Between the table of a vertical stage and a small focus drive sits this plate, one per machine and 20 a year. Measured from the middle, x across and y up, the table is 166 mm square and offers M6 threads at (±52, ±52) and 4 mm dowels at (61, -48) and (-61, 48); the drive's housing, 80 mm wide and 86 mm high, has M4 threads 10 mm deep at (±34, ±26) and 4 mm dowels at (±34, 0), all dowels standing out 4 mm. Drive and lens weigh 2.2 kg, and a hard stop of the stage makes that about 60 N. The drive must come off the table as a complete unit without being opened.

The housing covers its own screw positions, so it has to be screwed on from behind and the plate then fixed to the table from the front. That sets the shape: a middle behind the housing, and four ears that bring the M6 screws at ±52 mm out beside it, where a key reaches them.

I mill it from 12 mm 6061-T6. The M6 heads are sunk 6 mm from the front, which leaves 6 mm under them. The M4 heads are sunk 5 mm into the back, so they clear the table. Between the ears the edge falls back toward the housing, because the vertical axis has to move this mass.

Slip holes 4.03 mm across and 6 mm deep take the dowels on both faces, so the unit returns to its place after an exchange. Corners are rounded to 5.5 mm.

The part in OpenSCAD (millimetres):

```openscad
// Focus adapter.

$fn = 96;

CLEAR_4 = 4.5;
CLEAR_6 = 6.6;
SINK_4 = 7.5;
DOWEL_SLIP = 4.03;
INNER = 52;
STACK_DOWEL = [48, 61];
FOCUS_ADAPTER_T = 12;
FOCUS_ADAPTER = [[26, 43], [35, 63], [66, 63], [66, 43], [44, 31]];
FOCUS_BOLT = [34, 26];
HOUSING_DOWEL = [34, 0];
SIDES = [1, -1];
CORNER_R = 5.5;
eps = 0.01;

function four(p) = [for (a = SIDES, b = SIDES) [a * p.x, b * p.y]];

function diagonal(p) = [p, -p];

function reversed(points) = [for (i = [len(points) - 1 : -1 : 0]) points[i]];

// A closed outline from its right half, which runs upward.
function both_sides(half) = concat(half, [for (p = reversed(half)) [-p.x, p.y]]);

// Holes down from z = 0.
module drill(points, diameter, depth) {
    for (p = points)
        translate([p.x, p.y, -depth])
            cylinder(d = diameter, h = depth + eps);
}

module counterbore(points, clear, sink_diameter, sink, depth) {
    drill(points, clear, depth + eps);
    drill(points, sink_diameter, sink);
}

// Rounds the outer and inner corners alike.
module rounded(r) {
    offset(r = -r) offset(delta = r)
        offset(r = r) offset(delta = -r)
            children();
}

FOCUS_DOWELS = diagonal([STACK_DOWEL[1], -STACK_DOWEL[0]]);

quarter = reversed(FOCUS_ADAPTER);

difference() {
    linear_extrude(FOCUS_ADAPTER_T)
        rounded(CORNER_R)
            polygon(both_sides(concat([for (p = FOCUS_ADAPTER) [p.x, -p.y]], quarter)));

    // From the top face
    translate([0, 0, FOCUS_ADAPTER_T]) {
        counterbore(four([INNER, INNER]), CLEAR_6, 12, 6, FOCUS_ADAPTER_T);
        drill(diagonal(HOUSING_DOWEL), DOWEL_SLIP, 6);
    }

    // From the bottom face
    mirror([0, 0, 1]) {
        counterbore(four(FOCUS_BOLT), CLEAR_4, SINK_4, 5, FOCUS_ADAPTER_T);
        drill(FOCUS_DOWELS, DOWEL_SLIP, 6);
    }
}
```
